A drone's hull is two PC-ABS shells, 1.4 mm thick, that meet edge to edge on a level plane. Design the piece that joins them from inside in the bay between two neighbouring arms.

Datum: hull centre, on the seam plane. The arms stand 60° apart; their axes start 12.5 mm lower and rise 2.5°. Each has a hollow stub whose outside tapers from 63 mm at 160 mm out to 48 mm at 320 mm out, and a 45 mm spar on its axis. Between the stubs the hull's outer radius is 192 mm, with corners blended at 18 mm. The piece should support the seam round the bay and along the stubs' flanks as far as the spar allows.

A separate frame carries the rotors, so the seam sees handling, wind and vibration. The shells are also bonded to the spars and stiffen the frame against twist, which adds some shear along the seam. It is glued once and never opened; −10 to 40 °C. Six bays a hull make 360 pieces a year.

An edge joint between 1.4 mm skins has almost no glue area, so I lap it from inside. The strip is 12 mm high and gives each shell nearly 6 mm of bond.

It follows the hull's inner surface at 0.1 mm, round the bay and out along both flanks. That double curve would need a tool if formed. Printed in ABS it needs none at 360 a year, and ABS bonds well to the shells' plastic.

It is 1 mm thick and stops 285 mm from the centre. There the stub leaves 0.6 mm between strip and spar; at 320 mm the two would collide.

It prints standing on its edge, so the layers lie parallel to the seam and a pull across the seam acts between layers. That is the weak direction. The shear from the frame's twist runs between layers too. I accept it because the frame carries the arms and the strip is glued over its whole length.

CAD program (build123d, mm):

```python
"""Seam strip. Runs from one stub's flank round the hull to the next; both shells are bonded on it.
The origin is where the arms' axes meet, 12.5 below the seam plane; x points out through the middle of the bay."""

import functools
import math
from build123d import *

ARMS = range(6)
DIHEDRAL = 2.5
BEARINGS = [-30 - 60 * k for k in ARMS]
WALL = 1.4
BELLY = -38
PARTING = 12.5
SEAM = 54
HULL = [(138, BELLY, 0), (164, -34, 20), (182, -21, 52), (192, PARTING, 90), (187, 35, 114), (175, SEAM, 128), (166, 65, 131)]
COAMING_R, COAMING_H, COAMING_LEAN = 169.7, 8, 34
STRIP_H, STRIP_T, STRIP_GAP, STRIP_END = 12, 1, 0.1, 285  # laps the shells' seam from inside
STUB_ROOT, STUB_NECK, STUB_END, STUB_ROOT_D, STUB_D = 160, 320, 358, 63, 48
SPAR_D = 45
ON_FLOOR = (Align.CENTER, Align.CENTER, Align.MIN)


def heading(degrees):
    return Vector(1, 0).rotate(Axis.Z, degrees)


def outline(rows, wall=0.0):
    """The smooth curve through the rows, or the one a wall's thickness inside it."""
    curve = Edge.make_spline([Vector(r, z) for r, z, _ in rows], [heading(slope) for *_, slope in rows])
    points = [curve @ (k / 16) + (curve % (k / 16)).rotate(Axis.Z, 90) * wall for k in range(17)]
    return Edge.make_spline(points, [curve % 0, curve % 1])


def bowl_section(rows, wall=0.0, before=0.0):
    """Half the section of a body of revolution, its outline led in by a straight."""
    curve = outline(rows, wall)
    with BuildSketch(Plane.XZ) as section:
        with BuildLine():
            add(curve)
            start, end = curve @ 0 - (curve % 0) * before, curve @ 1
            Polyline(end, (0, end.Y), (0, start.Y), start, *[curve @ 0] * bool(before))
        make_face()
    return section.sketch


def turned_section(points):
    """Half the section of a turned piece, from diameters and heights."""
    with BuildSketch(Plane.XZ) as section:
        Polygon(*[(d / 2, z) for d, z in points], align=None)
    return section.sketch


ALONG_ARM = Rot(0, 90 - DIHEDRAL, 0) * Rot(0, 0, 180)  # z outward along the arm, x up
SPOKES = [Rot(0, 0, bearing) for bearing in BEARINGS]
STUBS = [spoke * ALONG_ARM for spoke in SPOKES]


@functools.cache
def hull_body(wall=0.0, past=0.0):
    """The hull with its six stubs and the coaming, or the room a wall's thickness inside, which runs past the open ends."""
    lean, end = math.radians(COAMING_LEAN), STUB_END + 2 + past
    with BuildPart() as stub:
        revolve(turned_section([(0, STUB_ROOT), (STUB_ROOT_D - 2 * wall, STUB_ROOT), (STUB_D - 2 * wall, STUB_NECK), (STUB_D - 2 * wall, end), (0, end)]), Axis.Z)
    with BuildPart() as hull:
        revolve(bowl_section(HULL, wall), Axis.Z)
        with Locations(*STUBS):
            add(stub.part)
        fillet([e for f in hull.faces().filter_by(GeomType.CONE) for e in f.edges().filter_by(GeomType.BSPLINE)], 18 + wall)
        split(bisect_by=Plane.XY.offset(SEAM - wall), keep=Keep.BOTTOM)
        foot, height = COAMING_R + wall * (math.tan(lean) - 1 / math.cos(lean)), COAMING_H + wall + past
        with Locations((0, 0, SEAM - wall)):
            Cone(foot, foot - height * math.tan(lean), height, align=ON_FLOOR)
    return hull.part


with BuildPart() as strip:
    with BuildSketch(Plane.XY.offset(PARTING)):
        half = [tuple(Vector(s, t).rotate(Axis.Z, BEARINGS[0]))[:2] for s, t in ((STUB_ROOT, SPAR_D / 3), (STRIP_END, SPAR_D / 3), (STRIP_END, STUB_D))]
        Polygon(*half, *[(x, -y) for x, y in half[::-1]], align=None)
    extrude(amount=STRIP_H / 2, both=True)
    add(hull_body(WALL + STRIP_GAP), mode=Mode.INTERSECT)
    add(hull_body(WALL + STRIP_GAP + STRIP_T), mode=Mode.SUBTRACT)

result = strip.part
```
